Inside a robot's foot, the supply cable rises through a 9 mm aluminium deck. The cable's board plug needs a 20 mm way through that deck, but the cable gland is only M16 × 1.5. Design what closes the way and holds the gland.

Measure from the centre of the 20 mm hole, on the deck's underside. Three M3 threads, usable 5 mm deep, lie on a 15 mm radius at 0°, 120° and 240°. They take button-head screws 8 mm long, with heads 5.7 mm across. The gland's thread is 8 mm long, and its hexagon is 19 mm across flats, on the side away from the deck.

The gland grips the cable's screen, which has to be connected to the foot through your part. Pull on the cable is taken elsewhere. The joint must keep out dust and splashes; sealant is allowed. We build 4,000 robots a year, one in each.

It has to conduct, seal and hold a thread, with almost no load. A plain disc does that: turned and parted from 6061-T6 bar, then drilled and tapped. Metal connects the gland to the screws and so to the foot, whose threads must stay free of anodising.

The disc is 38 mm across. Round the 20 mm way this leaves a flat ring 9 mm wide for the sealant, and 2.3 mm of metal outside the screw holes.

Its thickness is 4 mm. The 8 mm screws then enter the deck by 4 of the 5 mm available. The gland gets 2.7 turns of thread, enough because nothing pulls on it, and the rest of its thread stands free in the way.

The screw heads begin 12.1 mm from the centre and the hexagon's corners end at 11.0, so they clear each other at any angle of the gland. The outer edge away from the deck has a 0.5 mm chamfer.

CAD program (build123d, mm):

```python
"""Gland plate. Comes on the base cable with its gland, and is bedded on sealant under the foot's deck.
Drawn upside down: z = 0 is the face on the deck's underside, and z points down, away from the deck."""

import math
from build123d import *

LEAD_IN = 0.5
CLEAR = {2: 2.2, 3: 3.4, 4: 4.5, 5: 5.5, 6: 6.6, 8: 8.5}
GLAND_D = 16
GLAND_PLATE_R = 19
GLAND_PLATE_T = 4
GLAND_BOLT_R = 15
GLAND_BOLTS = (0, 120, 240)


def polar(r, angle):
    return r * math.cos(math.radians(angle)), r * math.sin(math.radians(angle))


def ring_of(r, angles, z=0, down=False):
    """Places on a bolt circle; their z points out of the face."""
    return [Pos(*polar(r, a), z) * Rot(180 * down, 0, 0) for a in angles]


def outline(*corners):
    """A face through (x, y); a third number chamfers that corner, or rounds it if negative."""
    points = []
    for before, here, after in zip(corners[-1:] + corners[:-1], corners, corners[1:] + corners[:1]):
        p = Vector(here[:2])
        points += [p + (Vector(q[:2]) - p).normalized() * here[2] for q in (before, after)] if here[2:] and here[2] > 0 else [p]
    if sum(a.cross(b).Z for a, b in zip(points, points[1:] + points[:1])) < 0:
        points.reverse()
    face = Face(Wire.make_polygon(points))
    for c in corners:
        if c[2:] and c[2] < 0:
            face = face.fillet_2d(-c[2], [face.vertices().sort_by_distance((*c[:2], 0))[0]])
    return face


def section(*corners):
    """Half the section of a round piece, through (radius, z)."""
    return Plane.XZ * outline(*corners)


def gland_plate_section():
    return section((0, 0), (GLAND_PLATE_R, 0), (GLAND_PLATE_R, GLAND_PLATE_T, LEAD_IN), (0, GLAND_PLATE_T))


with BuildPart() as part:
    revolve(gland_plate_section(), Axis.Z)
    Hole(GLAND_D / 2)
    with Locations(*ring_of(GLAND_BOLT_R, GLAND_BOLTS)):
        Hole(CLEAR[3] / 2)

result = part.part
```
